Eight loose rollers carry a caster wheel, and without help they would skew and rub on each other. We need the piece that keeps them apart and parallel.

The rollers are 4 mm in diameter and 25.8 mm long. They run between a fixed 15 mm bush and a turning sleeve of 23.2 mm bore, so their centres lie on a 19.1 mm circle. Loose rings close the space at both ends, 28.8 mm apart.

The piece carries no wheel load. It is pushed round by the rollers, at less than wheel speed, in grease that has to last for life. During assembly it goes in from one end, and the rollers follow from the same side. 200,000 a year.

Since the rollers follow from one end, the cage can be a comb: a 2.4 mm ring with eight fingers, open at the far end. That also lets an injection mould pull straight, with no slides.

The wall is 3.2 mm thick, centred on the rollers' circle. The 4 mm rollers therefore stand proud on both sides, and the cage keeps about 0.45 mm from bush and sleeve. Pockets are 4.3 mm wide at the root, which leaves fingers about 3 mm wide.

A draft of 0.6 degrees thins the fingers toward their tips and widens the pockets, which helps the rollers in.

Overall it is 28.2 mm long, with 0.6 mm of end play between the rings. Polyamide 6 is tough, slides well on steel and stands grease.

CAD program (FreeCAD, mm):

```python
"""Roller cage."""

from math import radians, tan
import FreeCAD as App
import Part
from FreeCAD import Vector

SLEEVE_D = 26
SLEEVE_WALL = 1.4
BUSH_D = 15
ROLLER_D, ROLLER_L, ROLLERS, CAGE_BASE, CAGE_WALL, CAGE_DRAFT = 4, 25.8, 8, 2.4, 3.2, 0.6
SLEEVE_BORE = SLEEVE_D - 2 * SLEEVE_WALL
ROLLER_R = (BUSH_D + SLEEVE_BORE) / 4

length, draft = CAGE_BASE + ROLLER_L, tan(radians(CAGE_DRAFT))
inner, outer, pocket = ROLLER_R - CAGE_WALL / 2, ROLLER_R + CAGE_WALL / 2, ROLLER_D / 2 + 0.15
cage = Part.makeCone(outer, outer - length * draft, length).cut(
    Part.makeCone(inner, inner + length * draft, length)
)

# A pocket for each roller, open at the far end
pin = Part.makeCone(pocket, pocket + length * draft, length)
pin = pin.makeFillet(0.6, [e for e in pin.Edges if e.CenterOfMass.z < 1e-6])
pin = pin.rotated(Vector(0, 0, 0), Vector(0, 0, 1), 90).translated(Vector(ROLLER_R, 0, CAGE_BASE))
pins = [pin.rotated(Vector(0, 0, 0), Vector(0, 0, 1), i * 360 / ROLLERS) for i in range(ROLLERS)]

result = cage.cut(pins).removeSplitter()
Part.show(result)
```
